Where a drive's bearing housing passes out through a carrier's wall, its flange is drawn against a flat steel plate, and water must not get in between. The flange is 118 mm across and its barrel 74. Four M8 screws on a 95 mm circle, at 0, 90, 180 and 270 degrees, clamp the joint with about 16 kN each. On the same circle, turned by 45 degrees, four screw heads 13 mm across stand out of the flange into 14 mm pockets in the plate. The joint also carries the sprocket's pull and must not settle, or the screws come loose. 600 a year.

The joint has to seal, but above all it must stay tight. Rubber would creep under the screws and let the drive rock, so I use oiled gasket card, 0.5 mm thick. Its area is about 5650 mm², and 4 x 16 kN over that is 11 MPa, enough to close it onto both faces.

It covers the whole flange, 118 mm outside, so the flange can't tilt on a narrow ring. The 75 mm bore slips over the barrel with half a millimetre all round. The screws pass through 9 mm holes and the heads through 14 mm ones, the size of the plate's pockets. The narrowest land is 3 mm, between a head's hole and the bore.

A laser cuts it from sheet. For 600 a year that saves a die, and the narrow lands come out clean.

CAD program (FreeCAD, mm):

```python
"""Housing gasket. Oiled gasket paper: it bears the screws' full preload."""

import math
import FreeCAD as App
import Part
from FreeCAD import Vector

CLEAR = {3: 3.4, 4: 4.5, 6: 6.6, 8: 9, 12: 12.5, 16: 17}
FACE_PCD = 95
HEAD_POCKET = 14
HOUSING_D = 74
HOUSING_FLANGE_D = 118
GASKET_T = 0.5  # the screws squeeze it by a tenth


def ring_of(pcd, count, start=0):
    """Points on a bolt circle."""
    angles = [math.radians(start + 360 * k / count) for k in range(count)]
    return [Vector(pcd / 2 * math.cos(a), pcd / 2 * math.sin(a), 0) for a in angles]


FACE_HOLES = ring_of(FACE_PCD, 4, 45)
WALL_SCREWS = ring_of(FACE_PCD, 4)

gasket = Part.makeCylinder(HOUSING_FLANGE_D / 2, GASKET_T)
gasket = gasket.cut(Part.makeCylinder((HOUSING_D + 1) / 2, GASKET_T))
for p in WALL_SCREWS:
    gasket = gasket.cut(Part.makeCylinder(CLEAR[8] / 2, GASKET_T, p))
for p in FACE_HOLES:
    gasket = gasket.cut(Part.makeCylinder(HEAD_POCKET / 2, GASKET_T, p))

result = gasket
Part.show(result)
```
